Eighty of these posts a year hold the cup rails of a gripper head 195 mm below its main plate, face to face. The plate above and the 25 mm wide rail below each have a seat 16 mm across and 3.5 mm deep, with an 11 mm hole behind it. M10 screws come through both, and their tips reach 13 mm past the seating faces. The post's axis is 12.5 mm from the plate's edge, and nothing should stick out beyond that edge. Each post carries 245 N of pull. The cups hang 57 mm to one side of the rail, and one pulling 170 N can sit 125 mm beyond the post, so bending can reach 23 N m.

Bending governs here. A 25 mm round fills the rail's width and stays flush with the plate's edge. Around the threaded hole its section modulus is about 1,495 mm³, so 23 N m gives about 15 MPa. Aluminium 6061-T6 is enough and keeps the head light. The post is turned and then anodised.

Each end has a 15.9 mm spigot, 3 mm long. It enters the 16 mm seat without touching bottom, so the broad shoulder carries the load and the spigot keeps side forces off the screw. The shoulders are 195 mm apart.

The M10 threads start at the spigot faces, which gives the screws 16 mm of engagement. They are tapped 22 mm deep in holes drilled 27 mm. At 20 N m a screw pulls about 10 kN, and this keeps the shoulder seated under the bending.

The model, in CadQuery:

```python
"""Standoff."""

import math
import cadquery as cq

M10_D = 10
M10_DRILL = 8.5
EDGE = 0.5  # broken edges and lead-ins
MOUTH = 0.3  # countersink round a hole
POINT = 118  # drill point angle
POST_D = 25
POST_L = 195
SPIGOT_D = 15.9
SPIGOT_L = 3
POST_TAP = 22
POST_DRILL = 27


def section(*points):
    """A half section (radius, height), revolved about z."""
    return cq.Workplane("XZ").polyline(points).close().revolve(360, (0, 0), (0, 1))


def drill_point(d):
    return d / 2 / math.tan(math.radians(POINT / 2))


def tapped(d, drill, depth, drilled):
    """The cutter for a tapped hole down from the origin, countersunk at its mouth."""
    return section(
        (0, 0),
        (d / 2 + MOUTH, 0),
        (d / 2, -MOUTH),
        (d / 2, -depth),
        (drill / 2, -depth),
        (drill / 2, -drilled),
        (0, -drilled - drill_point(drill)),
    )


r, s = POST_D / 2, SPIGOT_D / 2
end = [(0, -SPIGOT_L), (s - EDGE, -SPIGOT_L), (s, EDGE - SPIGOT_L), (s, 0), (r - EDGE, 0), (r, EDGE)]  # locating spigot
post = section(*end, *[(q, POST_L - z) for q, z in reversed(end)])

top_hole = tapped(M10_D, M10_DRILL, POST_TAP, POST_DRILL).translate((0, 0, POST_L + SPIGOT_L))
bottom_hole = top_hole.mirror("XY", (0, 0, POST_L / 2))

result = post.cut(top_hole).cut(bottom_hole)
```
